- Gripping surface for the little fingertip of a robot hand, which picks up objects in dry rooms.
- Datum: the fingertip's hinge pin; z toward the tip, y toward the back of the finger, in mm.
- The metal fingertip is 12 wide and ends at z 35.4. The pad completes its rounded shape at the front: the outer skin lies at about y −9 at z 15 and y −11 at z 25.
- Seat in the metal: a step at z 14.9, which turns in a hollow of radius 4 into a gently bent face through about y −4.3, z 21.4 and y −5.2, z 29.5, running out at the tip.
- Pocket in that face: 5 wide, 9 long, centred at z 22.1, with its floor at y −2.1 and corners of radius 2.4.
- Grip force: 25 N on the pad's middle, with some sideways pull.
- Quantity: 300 a year.

Picking needs a soft, high-friction face that follows the object. NBR does that, and a small mould gives the curved skin and its grooves in one step.

The pad is about 6 mm thick in the middle, enough to give under 25 N before the metal behind it matters. Its outside continues the fingertip's skin, so no edge catches on objects.

Bonding alone would leave sideways pull to the glue. A key on the back therefore enters the pocket. At 4.9 × 8.9 mm it has 0.05 mm all round, and it stops 0.1 mm short of the floor, which leaves room for adhesive.

Ten grooves cross the face at 1.9 mm spacing and draw together over the sides. They give the rubber edges to grip with. They are only 0.4 mm deep. On the face they widen outward and leave the mould freely. On the sides their walls are parallel and most of them slant, by up to 36°, so they catch in the mould by 0.4 mm. The rubber gives that much, and the pad pulls out without tearing. The grooves stop short of the bonding face, which keeps a full rim along the joint.

CAD program (build123d, mm):

```python
"""Little finger pad."""

import math
from functools import cache
from build123d import *

CUTTER_R = 2.4                          # upright inside corners of pockets
TIP_ROWS = ((-3, 6, -7.9, 3.3, 2.2), (3, 6, -7.9, 3.5, 2.2), (9, 6, -8.2, 3.7, 2.2), (15, 6, -8.9, 3.3, 2.2), (21, 6, -9.9, 2.2, 2.2),
            (26, 5.9, -10.9, 0.6, 2.2), (29.7, 5.7, -11.4, -0.9, 2.2), (33, 5.3, -11.5, -2.3, 2.2), (35.6, 4.6, -11, -3.5, 2.1),
            (37.5, 3.8, -10.1, -4.6, 1.8), (38.8, 2.8, -9, -5.6, 1.3), (39.6, 1.8, -7.9, -6.4, 0.6))
PAD_FROM, LITTLE_SHORTER = 14.9, 4.2
PAD_LINE = ((-13, PAD_FROM), (-6.4, PAD_FROM, 4), (-3.8, 22.7, 14), (-5.1, 32.5, 30), (-7.4, 41))
LITTLE_PAD_GROOVES = 10
GROOVE_W = 0.5
GROOVE_DEPTH = 0.4
PAD_KEY, PAD_KEY_AT, PAD_KEY_FLOOR = (5, 9), 23.5, -2.1


def contour(plane, circles):
    """A face inside a belt that runs anticlockwise round circles (u, v, r); r < 0 is a hollow, no r a sharp corner."""
    circles = [(Vector(c[0], c[1]), c[2] if len(c) > 2 else 0) for c in circles]
    runs = []
    for (a, ra), (b, rb) in zip(circles, circles[1:] + circles[:1]):
        way = (b - a).normalized().rotate(Axis.Z, -math.degrees(math.asin((rb - ra) / (b - a).length)))
        out = Vector(way.Y, -way.X)
        runs.append((a + out * ra, b + out * rb, way))
    with BuildSketch(plane) as sketch:
        with BuildLine():
            for (start, end, way), (following, _, _) in zip(runs, runs[1:] + runs[:1]):
                Line(start, end)
                if (following - end).length > 1e-6:
                    TangentArc(end, following, tangent=way)
        make_face()
    return sketch.sketch


def outline(plane, corners):
    """A face inside corners (u, v), each rounded if it has a radius as its third number."""
    points = [Vector(c[0], c[1]) for c in corners]
    if sum(p.cross(q).Z for p, q in zip(points, points[1:] + points[:1])) < 0:
        return outline(plane, corners[::-1])
    circles = []
    for k, corner in enumerate(corners):
        radius = corner[2] if len(corner) > 2 else 0
        back, on = (points[k - 1] - points[k]).normalized(), (points[(k + 1) % len(points)] - points[k]).normalized()
        centre = points[k] + (back + on) * (radius / abs(back.cross(on).Z)) if radius else points[k]
        circles.append((centre.X, centre.Y, math.copysign(radius, on.cross(back).Z)))
    return contour(plane, circles)


def rectangle(plane, u0, u1, v0, v1, radius=0):
    return outline(plane, [(u0, v0, radius), (u1, v0, radius), (u1, v1, radius), (u0, v1, radius)])


def side(x=0):
    """The plane across x, with u = y and v = z."""
    return Plane.YZ.offset(x)


def front(y=0):
    """The plane across y, with u = x and v = z; it faces -y."""
    return Plane.XZ.offset(-y)


def level(z=0):
    return Plane.XY.offset(z)


def evened(rows, count=24):
    """Rows at even steps, on curves that pass through the given ones and never overshoot them."""
    steps = [math.hypot(b[0] - a[0], 2 * max(abs(v - u) for u, v in zip(a[1:4], b[1:4]))) ** 0.6 for a, b in zip(rows, rows[1:])]
    rates = [[(v - u) / h for u, v in zip(a, b)] for a, b, h in zip(rows, rows[1:], steps)]
    slopes = [rates[0], *([2 * p * q / (p + q) if p * q > 0 else 0 for p, q in zip(a, b)] for a, b in zip(rates, rates[1:])), rates[-1]]
    result = []
    for i in range(count):
        s, k = i * sum(steps) / (count - 1), 0
        while k < len(steps) - 1 and s > steps[k]:
            s, k = s - steps[k], k + 1
        t, h = s / steps[k], steps[k]
        result.append([(1 + 2 * t) * (1 - t) ** 2 * a + t * (1 - t) ** 2 * h * p + t * t * (3 - 2 * t) * b + t * t * (t - 1) * h * q
                       for a, b, p, q in zip(rows[k], rows[k + 1], slopes[k], slopes[k + 1])])
    return result


def row_at(rows, z):
    rows = evened(rows, 100)
    a, b = next((a, b) for a, b in zip(rows, rows[1:]) if b[0] >= z)
    return [u + (v - u) * (z - a[0]) / (b[0] - a[0]) for u, v in zip(a, b)]


@cache
def lofted(rows, inset=0):
    """A smooth body through rounded sections (z, half width, front, back, radii); with inset, the body that far inside it."""
    rows, sections = evened(rows), []
    for k, (z, half, y0, y1, *radii) in enumerate(rows):
        below, above = rows[max(k - 1, 0)], rows[min(k + 1, len(rows) - 1)]
        d_half, d0, d1 = (inset * min(math.hypot(1, (above[i] - below[i]) / (above[0] - below[0])), 1.7) for i in (1, 2, 3))
        half, y0, y1 = half - d_half, y0 + d0, max(y1 - d1, y0 + d0 + 0.5)
        left, right, back = (min(max(r - inset, 0.15), half - 0.1, (y1 - y0) / 2 - 0.05) for r in (radii * 3)[:3])
        sections.append(outline(level(z), [(-half, y0, left), (half, y0, right), (half, y1, back), (-half, y1, back)]))
    return Solid.make_loft([s.face().outer_wire() for s in sections])


def shortened(rows, column, by):
    """The little finger's rows: all above the pad's lower edge is drawn together."""
    factor = 1 - by / (TIP_ROWS[-1][0] - PAD_FROM)
    return tuple((*row[:column], min(row[column], PAD_FROM + (row[column] - PAD_FROM) * factor), *row[column + 1:]) for row in rows)


def pad_zone(line, shift=0):
    """In side view, all that lies in front of a pad's bonding face."""
    return outline(side(), [*((y - shift, z + shift, *r) for y, z, *r in line), (line[0][0] - 4, line[-1][1] + shift)])


def pad_key(size, at, floor):
    return rectangle(front(floor), -size[0] / 2, size[0] / 2, at - size[1] / 2, at + size[1] / 2, CUTTER_R)


def pad_body(rows, line, grooves):
    """A pad without its key. The grooves cross its face and draw together over its sides."""
    first, last = line[0][1] + 1.4, rows[-1][0] - 1.7
    with BuildPart() as cuts:
        for k in range(grooves):
            z, slope = first + (last - first) * k / (grooves - 1), math.tan(math.radians(36 - 42 * k / (grooves - 1)))
            face, half = row_at(rows, z)[2], GROOVE_W / 2
            middle = [(face - 3, z, half + 0.45), (face - 0.1, z, half + 0.45), (face + 0.6, z, half - 0.05), (face + 9, z + 8.4 * slope, half + 0.1)]
            extrude(outline(side(), [*((y, h - w) for y, h, w in middle), *((y, h + w) for y, h, w in middle[::-1])]), 12, both=True)
        extrude(pad_zone(line, 0.8), 13, both=True, mode=Mode.INTERSECT)
        add(lofted(rows, GROOVE_DEPTH), mode=Mode.SUBTRACT)
    with BuildPart() as pad:
        add(lofted(rows))
        extrude(pad_zone(line), 12, both=True, mode=Mode.INTERSECT)
        add(cuts.part, mode=Mode.SUBTRACT)
    return pad.part


rows = shortened(TIP_ROWS, 0, LITTLE_SHORTER)
line = shortened(PAD_LINE, 1, LITTLE_SHORTER)
grooves = LITTLE_PAD_GROOVES
key = PAD_KEY
key_at = PAD_KEY_AT - LITTLE_SHORTER / 3
key_floor = PAD_KEY_FLOOR

with BuildPart() as rubber:
    extrude(pad_key((key[0] - 0.1, key[1] - 0.1), key_at, key_floor - 0.1), key_floor - line[1][0] + 0.8, dir=(0, -1, 0))
    add(pad_body(rows, line, grooves))

result = rubber.part
```
